Owners refill a robot's flat water tank at the tap, and this stopper shuts the filling hole. The hole is 14 mm across. Taking the face round it as datum, its neck runs 3 mm down into the tank. That face is the bottom of a round recess, 30 mm across and 3 mm deep, and the robot's underside comes as near as 3 mm above the face. The stopper must hold when a full tank is carried on its edge, with up to 150 mm of water over it, and must come out with wet fingers. Air enters the tank elsewhere. It is opened daily for years; we need 100,000 annually.

The stopper seals by its own squeeze, so it is silicone, which stays elastic through years of wetting. The stem is 14.6 across, 0.6 more than the hole. It keeps that size for 3.5 mm, which is 0.5 beyond the neck, so it swells slightly behind the edge and holds there. Below that it tapers to 12.8 to find the hole.

The push to resist is small: 1.5 kPa on 154 mm² is 0.23 N. A 10 mm hollow in the stem lets it give, so that it goes in and out with little force.

A flange 19 across and 2 thick rests on the face and stays at least 1 below the robot. A tab 7 wide reaches 13.5 from the middle, inside the recess, for a fingertip to lift. Flat on the face, it would leave no gap even for a nail, and wet fingers couldn't get the stopper out. So from the flange's edge outward its underside is 1 above the face. That leaves the tab 1 thick, with its top level with the flange's, and lets the corner of a nail in under it from the side, where 5.5 is free between the flange and the recess's wall. The piece has no vent of its own, and is pressed in one simple mould.

The model, in OpenSCAD:

```openscad
// Fill plug. z = 0 is the seat.

$fn = 96;

FILLER_D = 14;
eps = 0.01;

// A strip w wide from a to b.
module bar(a, b, w) {
    hull() {
        translate(a) circle(d = w);
        translate(b) circle(d = w);
    }
}

difference() {
    union() {
        cylinder(d = FILLER_D + 5, h = 2);

        // the tab, with room for a nail under it
        translate([0, 0, 1])
            linear_extrude(height = 1)
                bar([0, 0], [0, -10], 7);

        rotate_extrude()
            polygon([
                [0, eps],
                [FILLER_D / 2 + 0.3, eps],
                [FILLER_D / 2 + 0.3, -3.5],
                [FILLER_D / 2 - 0.6, -4.5],
                [0, -4.5]
            ]);
    }

    translate([0, 0, -4.5 - eps])
        cylinder(d = FILLER_D - 4, h = 4.5 + eps);
}
```
